The moving jaw of a robot gripper slides 70 mm on two 25 mm rods, and one of these pieces joins it to each rod. The jaw's carriage is a flat plate whose top is 27 mm below the rod's axis; M6 screws come up through it. Two sintered bushes run on the rod, 25 x 32 x 30 mm each. The jaw presses with 1,150 N, centred 224 mm below the rods, and the two pieces share the tilting moment. Sheet edges stand 47 mm outboard of each rod's axis. Bottling-hall dust and splashes are normal, and low weight counts, since it comes off the robot's payload. Plan for 1,000 a year.

Tilting rules this piece: 1,150 N x 0.224 m is 258 N m, or 129 N m for each block. Spreading the bushes is the cure. I make the block 105 mm long and put one bush at each end, so their middles are 75 mm apart. Each then carries about 1,720 N, or 2.3 MPa on its 25 x 30 mm. Set side by side they would carry two and a half times as much.

The bush seat is a single 32 mm bore right through, made in one pass, so the two bushes line up.

For weight I use 6061-T6, milled from flat bar. The block is 60 mm wide, 17 mm clear of the sheet edges, and 50 mm high. Four M6 threads, 15 mm deep, stand 44 mm apart across and 80 mm along the rod; they pass beside the bore.

CAD program (OpenSCAD, mm):

```openscad
// Bush block. Z is 0 at its seat on the carriage, 27 below the rod's axis; the rod runs along Y.

$fn = 96;
eps = 0.01;

block_w = 50;
block_rise = 27;
block_over = 23;
bush_block_l = 105;

function corners(x, y) = [[x, y], [-x, y], [-x, -y], [x, -y]];

bush_block_screws = corners(22, 40);

// Through hole along Y, H7.
module reamed(d, depth) {
    rotate([90, 0, 0])
        cylinder(d = d, h = depth + 2 * eps, center = true);
}

// Blind thread up from z = 0, drilled three pitches deeper.
module tapped(m, pitch, depth) {
    core = (m - pitch) / 2;
    end = depth + 3 * pitch;
    rotate_extrude()
        polygon([
            [0, -eps],
            [m / 2, -eps],
            [m / 2, depth],
            [core, depth],
            [core, end],
            [0, end + core * tan(20)]
        ]);
}

difference() {
    translate([-block_w / 2 - 5, -bush_block_l / 2, 0])
        cube([block_w + 10, bush_block_l, block_rise + block_over]);

    translate([0, 0, block_rise])
        reamed(32, bush_block_l);

    for (p = bush_block_screws)
        translate(p)
            tapped(6, 1, 15);
}
```
